A village transformer's voltage ratio is set by hand on its cover, in five places 45° apart, while it is dead. Design the knob.

Heights count from the top of the fixed dial beneath it.

- Shaft: 16 mm to a shoulder 0.5 mm up, which carries the knob, then 12 mm, ending 23.5 mm up, with a 4 mm cross hole at 16.5 mm. On the middle tap this hole lies square to the middle mark.
- Dial: 88 mm across. Five marks run outward from 30 mm radius to its edge, and must stay readable.
- Locking: at each mark the dial has a 6.6 mm hole on 30 mm radius. An M6 screw in the knob must drop into it.
- End stops: a groove opposite the marks, 20 mm radius, 5.2 mm wide, 5 mm deep, 180° long, for a 5 mm pin in the knob.
- Torque: 2 N·m, by bare hand.
- Nearest bushing: 83.6 mm from the shaft's axis.
- Outdoors for decades, -25 to +40 °C, in rain.
- 200 a year.

Apart from a few holes the knob is round about its shaft, so it is turned from aluminium bar and then drilled. Alloy 6061 stands the weather and holds a thread for the lock screw.

The rim is 76 mm across. At 2 N·m the hand pushes with 2 / 0.076 = 26 N on each side. The rim also leaves the outer 6 mm of the dial's marks in sight, so the lock screw shows which tap is set.

The rim is 10 mm thick, which gives the M6 screw a full thread at 30 mm radius. Above it a 40 mm hub rises to 28 mm. The 4 mm cross hole goes through this hub, clear of the rim, so a pin can be driven in from the side.

The shaft's bore is blind, 24 mm deep under a 4 mm roof, which keeps rain off the shaft's end. A little can still seep in past the cross pin, so the shaft needs a seal of its own below the knob.

A 5 mm hole, 6 mm deep on 20 mm radius, holds the stop pin over the dial's groove.

The model, in FreeCAD:

```python
"""Tap knob. z = 0 is its underside, 0.5 mm above the top of the dial."""

import FreeCAD as App
import Part
from FreeCAD import Vector

SPIGOT_D = 12
CROSS_PIN_Z = 16
DIAL_T = 10
KNOB_D = 76
KNOB_H = 28
KNOB_BORE_L = 24
LOCK_R = 30
STOP_R = 20
Y = Vector(0, 1, 0)
Z = Vector(0, 0, 1)


def round_rim(shape, radius, z, fillet):
    """Fillet the circular edge of the given radius at height z."""
    edges = [
        e for e in shape.Edges
        if isinstance(e.Curve, Part.Circle)
        and abs(e.Curve.Radius - radius) < 1e-4
        and abs(e.CenterOfMass.z - z) < 1e-4
    ]
    return shape.makeFillet(fillet, edges)


def drill(shape, d, mouth, way, depth):
    return shape.cut(Part.makeCylinder(d / 2, depth, mouth, way))


r = KNOB_D / 2
knob = Part.makeCylinder(r, DIAL_T).fuse(Part.makeCylinder(20, KNOB_H)).removeSplitter()  # the rim is knurled
knob = round_rim(knob, r, 0, 0.5)
knob = round_rim(knob, r, DIAL_T, 1)
knob = round_rim(knob, 20, DIAL_T, 1)
knob = round_rim(knob, 20, KNOB_H, 4)

knob = drill(knob, SPIGOT_D, Vector(0, 0, 0), Z, KNOB_BORE_L)
knob = drill(knob, 4, Vector(0, -r, CROSS_PIN_Z), Y, KNOB_D)
knob = drill(knob, 6, Vector(LOCK_R, 0, 0), Z, DIAL_T)  # M6, for the lock screw
knob = drill(knob, 5, Vector(-STOP_R, 0, 0), Z, 6)

result = knob
Part.show(result)
```
